This panel brings a control bay's connections and cooling air to the front, and comes off for service. Take its middle as datum.

It sits in a recess that reaches 157 mm to the left, 153 mm to the right and 198 mm up and down. Behind it lies a steel surround with a 256 × 320 mm window and M5 threads at (±140, 182) and (±140, −176). A foam seal goes between them.

It carries a filter fan with a 150 mm grille, which snaps into a 125 mm square opening in 2 mm sheet, and four sockets in a row: two data sockets (24 mm thread), a machine signal socket (25 mm) and the mains inlet (32 mm). Their flanges are up to 38 mm wide. People plug and unplug by hand. As the panel carries the mains, it has an earth stud of its own: an M6 × 10 weld stud on its back at (102, −70), seen from the front. Make 100 a year.

The fan's tongues are made for 2 mm sheet, and that sets the thickness. In DC01 steel it is also stiff enough for plugging by hand. The blank is laser-cut and powder coated white; at 100 a year no punch tool is needed. The earth stud, a bought part that the model leaves out, is welded on before coating. Its thread and the steel round it are masked, for the earth lead needs bare metal: without it, a loose mains wire could make the panel live.

Its outline, 302 × 390 mm, leaves 2 mm to the nearest side of the recess and 3 mm above and below, and covers the window on all sides.

The fan sits in the middle. The sockets stand in one row 121 mm below it, 68 mm apart, so 38 mm flanges leave 30 mm for fingers. The outermost hole is still inside the surround's window, with room for its nut.

Socket holes are 0.4 mm larger than their threads, which allows for paint. Four 5.5 mm holes take the M5 screws.

The model, in build123d:

```python
"""Connector panel."""

from build123d import *

CLEAR = {3: 3.4, 4: 4.5, 5: 5.5, 6: 6.6, 8: 9, 10: 11, 12: 13.5}


def both(*points):
    return [(side * u, v) for u, v in points for side in (1, -1)]


SHEET = 2
TUBE = 60
SILL_Z = 165
DECK_RAIL_Z = 621
FLOOR_Z = SILL_Z + TUBE / 2
BAY_TOP = DECK_RAIL_Z - TUBE / 2
BAY_H = BAY_TOP - FLOOR_Z
PANEL_W = 302
PANEL_SCREWS = both((140, 182), (140, -176))
GRILLE_HOLE = 125
PANEL_PLUGS = [(-102, -121, 24), (-34, -121, 24), (34, -121, 25), (102, -121, 32)]  # across, up, thread


def plate(width, height, thickness, holes=(), radius=2, at=(0, 0)):
    """A flat rectangle with its middle at at. holes: (diameter, points)."""
    with BuildPart() as part:
        with BuildSketch():
            with Locations(at):
                RectangleRounded(width, height, radius)
            for diameter, points in holes:
                with Locations(*points):
                    Circle(diameter / 2, mode=Mode.SUBTRACT)
        extrude(amount=thickness)
    return part.part


plugs = PANEL_PLUGS

with BuildPart() as part:
    add(plate(PANEL_W, BAY_H - 6, SHEET, [(CLEAR[5], PANEL_SCREWS)] + [(hole + 0.4, [(u, v)]) for u, v, hole in plugs]))
    with BuildSketch():
        RectangleRounded(GRILLE_HOLE, GRILLE_HOLE, 2)
    extrude(amount=SHEET, mode=Mode.SUBTRACT)

result = part.part
```
